- Sixteen of these and one end sheet make a toothed core 8.5 mm long. A stepping motor's rotor has two such cores with an axial magnet between them.
- The motor makes four full steps per tooth pitch, 1.8° each.
- Around the axis: stator bore 26 mm, air gap 0.05 mm. The stator's teeth are about 0.6 mm wide.
- The shaft's knurled seat is 7.0 mm across; the core is pressed onto it.
- One core must stand half a tooth pitch from the other, set while they are pressed on.
- Each core is handled as one block before pressing.
- Up to 1,500 r/min.
- 1,600,000 sheets a year.

Four steps of 1.8° per pitch give 7.2°, hence 50 teeth. The sheet is 0.5 mm M400-50A from a progressive die. Gaps 1 mm wide, with round bottoms, are 1 mm deep in the sheet and 0.9 once the rotor is ground. They leave teeth of about 0.63 mm at the ground rim, close to the stator's.

The finished rotor is 25.9 mm across for the 0.05 mm gap. Sheets pressed onto a knurl don't run true enough for that, so the rotor is ground to h6 after pressing. A sheet cut at 25.9 mm would leave nothing to grind, so this one is 26.1 mm across, 0.1 mm over on each side. The end sheet is ground along with it, and its designer is asked for the same 26.1 mm. The bore is 6.95 mm, 0.05 tight on the knurled seat.

Five half-sheared dimples, 2 mm across on a 7.5 mm radius, lock each sheet to the next and make the core one block. They stand 0.25 mm high and fit 0.02 mm tight.

Teeth this fine are a poor grip for setting 3.6° between the cores. Two 2 mm holes at 10 mm radius take pins of the press tool instead, which hold the angle while the core goes on.

CAD program (build123d, mm):

```python
"""Rotor lamination."""

import functools
import math
from build123d import *

SHEET = 0.5
BORE_D = 26  # the stator's bore, honed to H6
DIMPLE_D = 2  # half-sheared pegs that lock sheet to sheet
DIMPLE_H = 0.25
DIMPLE_TIGHT = 0.02
AIR_GAP = 0.05
ROTOR_D = BORE_D - 2 * AIR_GAP  # as ground, after pressing
GRIND_STOCK = 0.1  # on each side of the sheet
ROTOR_TEETH = 50
ROTOR_GAP_W = 1
ROTOR_GAP_DEEP = 0.9  # from the ground rim
ROTOR_DIMPLES = 5
ROTOR_DIMPLE_R = 7.5
INDEX_D = 2  # two holes in each core take the pins of the press tool, which clock it
INDEX_R = 10
CORE_BORE = 6.95  # 0.05 tight on the knurl
UP = (Align.CENTER, Align.CENTER, Align.MIN)


def polar(radius, degrees):
    return radius * math.cos(math.radians(degrees)), radius * math.sin(math.radians(degrees))


CORE_DIMPLES = [polar(ROTOR_DIMPLE_R, k * 360 / ROTOR_DIMPLES) for k in range(ROTOR_DIMPLES)]
INDEX_HOLES = [(0, INDEX_R), (0, -INDEX_R)]


def rotor_gaps():
    with BuildSketch() as gaps:
        with PolarLocations(ROTOR_D / 2, ROTOR_TEETH):
            SlotOverall(2 * ROTOR_GAP_DEEP, ROTOR_GAP_W)
    return gaps.sketch


@functools.cache
def rotor_outline():
    with BuildSketch() as outline:
        Circle(ROTOR_D / 2 + GRIND_STOCK)
        add(rotor_gaps(), mode=Mode.SUBTRACT)
        Circle(CORE_BORE / 2, mode=Mode.SUBTRACT)
        with Locations(*INDEX_HOLES):
            Circle(INDEX_D / 2, mode=Mode.SUBTRACT)
    return outline.sketch


outline = rotor_outline()
dimples = CORE_DIMPLES

with BuildPart() as sheet:
    extrude(outline, SHEET)
    with Locations(*dimples):
        Cylinder((DIMPLE_D + DIMPLE_TIGHT) / 2, SHEET + DIMPLE_H, align=UP)
        Cylinder(DIMPLE_D / 2, DIMPLE_H, align=UP, mode=Mode.SUBTRACT)

result = sheet.part
```
